A vacuum pad hangs from a robot's tool plate on a threaded brass barrel. Two of these nuts, one on each side of the plate, clamp it and set the pad's height.

- Barrel: M12 x 1, with 15.3 mm of full thread.
- Plate: 3 mm hard aluminium, yield 250 MPa, with a hole of up to 12.5 mm.
- Both nuts and the plate share the thread, and at least 3 mm must remain for height setting.
- Tightened by the buyer to 14 N m, one nut held against the other, with ordinary metric spanners.
- Either face may end up against the plate.
- Indoors, some oil.
- 40,000 a year.

The thread leaves 15.3 - 3 - 3 = 9.3 mm for two nuts, so each may be 4.6 mm high. I take 4 mm, which keeps more than three full turns of thread between the countersinks.

At 14 N m the clamp force is about 14/(0.2 × 0.012) = 5.8 kN. A hexagon 14 mm across flats leaves about 36 mm² of flat face round the thread's countersink, which at 12.6 mm is just wider than the hole. That puts some 160 MPa on the plate, under its yield of 250, and 14 mm is an ordinary spanner size.

At 40,000 a year the blank is cold formed from C10C steel and then tapped, which wastes far less metal than turning. Zinc plating keeps rust off. The corners are chamfered and the thread countersunk alike on both faces, so the buyer cannot fit it the wrong way up.

CAD program (CadQuery, mm):

```python
"""Lock nut."""

import math
import cadquery as cq

M12 = (12, 1)
EDGE = 0.3
NUT_AF, NUT_H, NUT_CROWN = 14, 4, 15
NUT_ROUNDING, NUT_EDGE = 0.2, 0.2  # taken off the size across corners; chamfer of the corners


def corners(across):
    return across / math.cos(math.radians(30))


thread = M12
across = NUT_AF
height = NUT_H

r, outside = thread[0] / 2, (corners(across) - NUT_ROUNDING) / 2
start = outside - NUT_EDGE / math.tan(math.radians(NUT_CROWN))
hexagon = cq.Workplane("XY").polygon(6, corners(across)).extrude(height)
nut = (
    cq.Workplane("XZ")
    .polyline([
        (r, EDGE), (r + EDGE, 0), (start, 0), (outside, NUT_EDGE), (outside, height - NUT_EDGE), (start, height), (r + EDGE, height), (r, height - EDGE)])
    .close()
    .revolve(360, (0, 0, 0), (0, 1, 0))
    .intersect(hexagon)
)

result = nut
```
